Belts run on both outer sides of a welding robot's wrist fork, and this cover keeps spatter, dust and splashes off them (IP54). One design has to fit either side, two to a robot and 600 a year. It closes on a flat rim whose outer edge has a 52 mm radius and its inner edge a 43 mm radius, round two centres 277 mm apart, with a gasket 0.8 mm thick when squeezed. Measured from the rim, pulleys of 44 mm diameter and their screws reach out 24.2 mm. They stand at the first centre and, depending on the side, 152.5 or 247.5 mm from it toward the second. The cover may stand 35 mm off the rim, since the forearm folds close to the shoulder. It bears only knocks.

Hot spatter and knocks rule out a thin plastic shell, and 600 a year suit a sand casting in A356 over one core. The shape is symmetrical, so one pattern serves both sides.

A 4 mm flange follows the rim, and a dome with 3.5 mm walls rises to 29 mm. Its hollow is 25.5 mm deep; with the gasket that makes 26.3 mm, which leaves 2.1 mm over the pulley screws. The dome's top edge has a 19 mm radius, so there is no sharp corner to catch on a workpiece.

Ten M3 screws hold it: one at each end and four along each side, 92 mm apart. They lie on a 48 mm line, where a 5.7 mm button head clears the dome by about 1 mm and stays inside the flange. Only the rim is faced, and it is drilled in the same set-up.

CAD program (CadQuery, mm):

```python
"""Side cover. The origin is at the first centre, on the flange's underside, which the gasket holds 0.8 mm off the fork's rim; x points to the second centre, and z away from the fork."""

import math
import cadquery as cq

DRAFT = 1  # degrees; the dome's flanks have twice this, and the flange's edge has 3
LEAN = math.tan(math.radians(DRAFT))
CLEARANCE = {3: 3.4, 4: 4.5, 5: 5.5, 6: 6.6, 8: 9, 10: 11}

FORK_R = 52
FORK_L = 277
RIM_R = 48
COVER_SPOTS = [(-RIM_R, 0), (FORK_L + RIM_R, 0), *((k * FORK_L / 3, z) for k in range(4) for z in (RIM_R, -RIM_R))]
COVER_T, DOME_R, DOME_H, DOME_ROUND, DOME_WALL = 4, 44, 29, 19, 3.5


def stadium(radius):
    return cq.Workplane("XY", origin=(FORK_L / 2, 0, 0)).slot2D(FORK_L + 2 * radius, 2 * radius)


def dome(inset):
    """The side cover's dome, or its hollow."""
    return (
        stadium(DOME_R - inset)
        .extrude(DOME_H - inset, taper=math.degrees(math.atan(2 * LEAN)))
        .faces(">Z")
        .edges()
        .fillet(DOME_ROUND - inset)
    )


cover = stadium(FORK_R).extrude(COVER_T, taper=3).union(dome(0)).cut(dome(DOME_WALL))

result = (
    cover.copyWorkplane(cq.Workplane("XY", origin=(0, 0, COVER_T)))
    .pushPoints(COVER_SPOTS)
    .hole(CLEARANCE[3], COVER_T)
)
```
